A stereo depth camera has to stand upright on top of a robot's column and look forward, along -y. Please design what holds it.

Measure from the column's axis and its flat top. The camera is 25 x 25 mm and 90 high and weighs 72 g. Its centre is at x = -5, y = 0, 68 mm up. Two M3 holes in its back, 22.5 mm above and below the centre, are threaded 4 mm deep. Its 3 mm lead leaves the back 36 mm above the centre and must stay free. The column offers two M3 threads at x = -7, y = ±6.

Somebody will knock against it: allow 20 N at the camera's top. The front must stay clear for the lenses. One for each robot, 50 a year.

The camera's holes are in its back and the column's threads are under it, so the shape is an L: a foot below the camera and a post behind it. I sinter it in PA12 as one piece.

The foot is 20 x 34 mm and fills the height up to 0.5 mm under the camera. Its two M3 screws are sunk, with 6 mm of nylon under their heads, so they go in before the camera. The post is 20 x 9 mm. Its camera screws are sunk to leave 5 mm, so an M3 x 8 enters the camera by 3 and stays 1 mm off the floor of its hole.

The post ends 29.5 mm above the camera's centre, 5 mm below the lead. A 20 N knock at the camera's top bends the post at its root with 20 x 90.5 = 1,810 N mm. With its 3 mm corners the post has a section modulus of 244 mm³, so that is 7.4 MPa. At the lower camera screw the hole leaves 172 mm³, and 20 x 67.5 = 1,350 N mm make about 8 MPa. PA12 takes both easily. A low round boss, 16 mm across, marks the foot's front.

CAD program (FreeCAD, mm):

```python
"""Camera mast. Heights count from the underside of the robot's base: the column's flat top is at z = 537."""

import FreeCAD as App
import Part
from FreeCAD import Vector

CLEAR = {1.6: 1.8, 2: 2.4, 2.5: 2.9, 3: 3.4, 4: 4.5, 5: 5.5, 8: 9}
COUNTERBORE = {1.6: 3.3, 2: 4.3, 2.5: 5, 3: 6, 4: 8, 5: 10}
CAMERA = (25, 25, 90)  # stereo depth camera, upright
CAMERA_X, CAMERA_Z, CAMERA_HOLES, HEAD_TOP_Z = -5, 605, 45, 537
MAST = (20, 9)
CAMERA_GRIP = 5
MAST_BOSS = (16, 2)  # on the front of its foot: diameter, height
Y = Vector(0, 1, 0)
Z = Vector(0, 0, 1)


def rounds(points, d, length, direction):
    """Round holes or posts that start at the points and run along direction."""
    return [Part.makeCylinder(d / 2, length, point, direction) for point in points]


def rounded_box(wide, high, corner, z0, z1, x, y):
    """Upright box from z0 to z1 with rounded corners, centred on x, y."""
    box = Part.makeBox(wide, high, z1 - z0, Vector(x - wide / 2, y - high / 2, z0))
    return box.makeFillet(corner, [e for e in box.Edges if e.BoundBox.ZLength > 1])


wide, deep, high = CAMERA
seat = CAMERA_Z - high / 2 - 0.5

MAST_SCREWS = [(CAMERA_X - 2, y) for y in (-6, 6)]
CAMERA_SCREWS = [(CAMERA_X, CAMERA_Z + z) for z in (-CAMERA_HOLES / 2, CAMERA_HOLES / 2)]

foot = rounded_box(MAST[0], deep + MAST[1], 3, HEAD_TOP_Z, seat, CAMERA_X, MAST[1] / 2)
upright = rounded_box(*MAST, 3, seat, CAMERA_Z + CAMERA_HOLES / 2 + 7, CAMERA_X, (deep + MAST[1]) / 2)
boss = Part.makeCylinder(
    MAST_BOSS[0] / 2, MAST_BOSS[1] + 1, Vector(CAMERA_X, -deep / 2 + 1, (HEAD_TOP_Z + seat) / 2), -Y
)
part = foot.multiFuse([upright, boss]).removeSplitter()

holes = rounds([Vector(x, y, HEAD_TOP_Z) for x, y in MAST_SCREWS], CLEAR[3], seat - HEAD_TOP_Z, Z)
holes += rounds([Vector(x, y, HEAD_TOP_Z + 6) for x, y in MAST_SCREWS], COUNTERBORE[3], seat - HEAD_TOP_Z - 6, Z)
holes += rounds([Vector(x, deep / 2, z) for x, z in CAMERA_SCREWS], CLEAR[3], MAST[1], Y)
holes += rounds(
    [Vector(x, deep / 2 + CAMERA_GRIP, z) for x, z in CAMERA_SCREWS], COUNTERBORE[3], MAST[1] - CAMERA_GRIP, Y
)
for hole in holes:
    part = part.cut(hole)

result = part.removeSplitter()
Part.show(result)
```
